Please close the liquid passage under a spray nozzle's cover and let the liquid fall evenly into the spinning disc below. The flow is up to 2 l/min, and an upstream port already meters it, so your part should add little back pressure.

The passage opens downward in one flat plane, z = 0. It is a ring from radius 9.2 to 13.2, plus a channel 6 mm wide that runs out at 293° from the x axis to a round end centred at radius 28. Its acetal walls are 1.5 mm thick at that plane.

Below, everything turns at up to 20,000 rpm. A slinger of 14 mm diameter fills the middle, up to z = 0.2. The disc's roof lies at z = -3 from radius 18 outward, with screw heads up to z = -1.2 beyond radius 36. The liquid must land inside radius 14. The joint has to stay tight against crop chemicals at up to 1 bar.

The joint decides the material: the cover's walls are acetal, so the plate is acetal too and can be laser welded to them all round, with no gasket or screws above the disc. The beam comes from below through the plate, so the plate needs a colour that lets it pass, and the cover one that absorbs it; ordinary carbon black in the plate would stop the weld. Its outline follows the outside of the walls.

It is 1.5 mm thick, which leaves 1.5 mm over the disc's roof and 0.7 mm round the slinger. A step 0.6 mm high enters the passage with 0.15 mm of play and locates the plate for welding.

Four holes of 2.2 mm at radius 11.2 feed the pocket, two of them 45° either side of the channel. Together they open 15 mm². At 2 l/min the liquid leaves at 2.2 m/s, which costs about 0.06 bar.

The mould pulls straight and parts at the underside, so any flash stays away from the weld.

The part in FreeCAD (millimetres):

```python
"""Feed plate."""

from math import cos, hypot, radians, sin, sqrt
import FreeCAD as App
import Part
from FreeCAD import Vector

GALLERY_R0 = 9.2
GALLERY_R1 = 13.2
GALLERY_WALL = 1.5
CHANNEL_W = 6
FEED_T, FEED_STEP, FEED_PLAY, JETS, JET_D = 1.5, 0.6, 0.15, 4, 2.2
INLET_R = 28
INLET_AT = 293


def polar(radius, angle):
    return radius * cos(radians(angle)), radius * sin(radians(angle))


def passage(z, height, grow):
    """The ring gallery and the channel that feeds it from the inlet, grown on every side."""
    ring_r = GALLERY_R1 + grow
    half_w = CHANNEL_W / 2 + grow
    fillet_r = 3 - grow

    # drawn with the channel along +x, then turned to the inlet
    cy = half_w + fillet_r
    cx = sqrt((ring_r + fillet_r) ** 2 - cy ** 2)
    tx, ty = cx * ring_r / (ring_r + fillet_r), cy * ring_r / (ring_r + fillet_r)
    # middle of the fillet arc
    dx, dy = -cx / (ring_r + fillet_r), -cy / (ring_r + fillet_r) - 1
    mx = cx + fillet_r * dx / hypot(dx, dy)
    my = cy + fillet_r * dy / hypot(dx, dy)

    outline = Part.Wire([
        Part.Arc(Vector(tx, ty, z), Vector(-ring_r, 0, z), Vector(tx, -ty, z)).toShape(),
        Part.Arc(Vector(tx, -ty, z), Vector(mx, -my, z), Vector(cx, -half_w, z)).toShape(),
        Part.LineSegment(Vector(cx, -half_w, z), Vector(INLET_R, -half_w, z)).toShape(),
        Part.Arc(Vector(INLET_R, -half_w, z), Vector(INLET_R + half_w, 0, z),
                 Vector(INLET_R, half_w, z)).toShape(),
        Part.LineSegment(Vector(INLET_R, half_w, z), Vector(cx, half_w, z)).toShape(),
        Part.Arc(Vector(cx, half_w, z), Vector(mx, my, z), Vector(tx, ty, z)).toShape(),
    ])
    body = Part.Face(outline).extrude(Vector(0, 0, height))
    core = Part.makeCylinder(GALLERY_R0 - grow, height + 2, Vector(0, 0, z - 1))
    return body.cut(core).rotated(Vector(0, 0, 0), Vector(0, 0, 1), INLET_AT)


plate = passage(-FEED_T, FEED_T, GALLERY_WALL)
plate = plate.fuse(passage(0, FEED_STEP, -FEED_PLAY))  # the step that locates it for welding
plate = plate.removeSplitter()
for i in range(JETS):
    x, y = polar((GALLERY_R0 + GALLERY_R1) / 2, INLET_AT + 45 + i * 360 / JETS)
    plate = plate.cut(Part.makeCylinder(JET_D / 2, FEED_T + FEED_STEP + 2, Vector(x, y, -FEED_T - 1)))

result = plate
Part.show(result)
```
